The moving plate of a test platform sags when a heavy load stands on its middle. This piece stiffens it from below.

- The plate is aluminium, 25 mm thick. Five M10 screws come down through it on one line, at 0, ±150 and ±300 mm from the piece's middle, and reach 21 mm below the plate's underside.
- Three such pieces form a triangle. The centre lines of the other two cross this one's at 433 mm from its middle, at 60°, and the pieces must not touch.
- Load: a third of 1,000 kg under 5 m/s² of heave, which is 4.9 kN, at worst at mid length.
- The piece rides on the moving plate, so its weight counts.
- Dusty hall, no water.
- 36 a year.

Stiffness for little weight calls for depth. An aluminium flat bar 40 mm wide and 50 mm deep has 40 × 50³/12 = 417,000 mm⁴, as much as a 320 mm wide strip of the plate, and weighs about 4 kg.

If it carried the whole 4.9 kN alone over its length, the moment would be 4,900 × 766/4 = 938 N m. With a 10 mm hole taken out over the full depth the stress is 75 MPa, which the alloy bears easily.

At 766 mm long it ends 383 mm from the middle, clear of its neighbours. The ends are sawn at 20°, so the lower edge is 730 mm long; material there adds weight and hardly any stiffness. The five threads are 24 mm deep for 21 mm of screw. Sawing, drilling and tapping are all it needs before anodising.

The part in build123d (millimetres):

```python
"""Rib."""

from math import radians, tan
from build123d import *

METRIC = {3: (0.5, 2.5, 3.4, 6.5, 5.5, 2.5), 4: (0.7, 3.3, 4.5, 8, 7, 3), 5: (0.8, 4.2, 5.5, 10, 8.5, 4), 6: (1, 5, 6.6, 11, 10, 5), 8: (1.25, 6.8, 9, 14, 13, 6), 10: (1.5, 8.5, 11, 17, 16, 8), 12: (1.75, 10.2, 13.5, 20, 18, 10)}
PITCH, CORE, CLEAR, CBORE, HEAD, HEX = ({d: row[k] for d, row in METRIC.items()} for k in range(6))
RUNOUT = 3  # pitches of drilled hole below a blind thread
RIB_L = 766
RIB_W = 40
RIB_H = 50
RIB_SLOPE = 20
RIB_TAP = 24
RIB_SCREWS = [150 * k for k in range(-2, 3)]


def tapped(d, depth, drilled=None):
    """A thread of that depth, in a hole that is drilled deeper."""
    CounterBoreHole(CORE[d] / 2, d / 2, depth, drilled or depth + RUNOUT * PITCH[d])


with BuildPart() as rib:
    with BuildSketch(Plane.XZ):
        low = RIB_L / 2 - RIB_H * tan(radians(RIB_SLOPE))
        Polygon((-low, -RIB_H), (low, -RIB_H), (RIB_L / 2, 0), (-RIB_L / 2, 0), align=None)
    extrude(amount=RIB_W / 2, both=True)
    with Locations(*[(x, 0) for x in RIB_SCREWS]):
        tapped(10, RIB_TAP)

result = rib.part
```
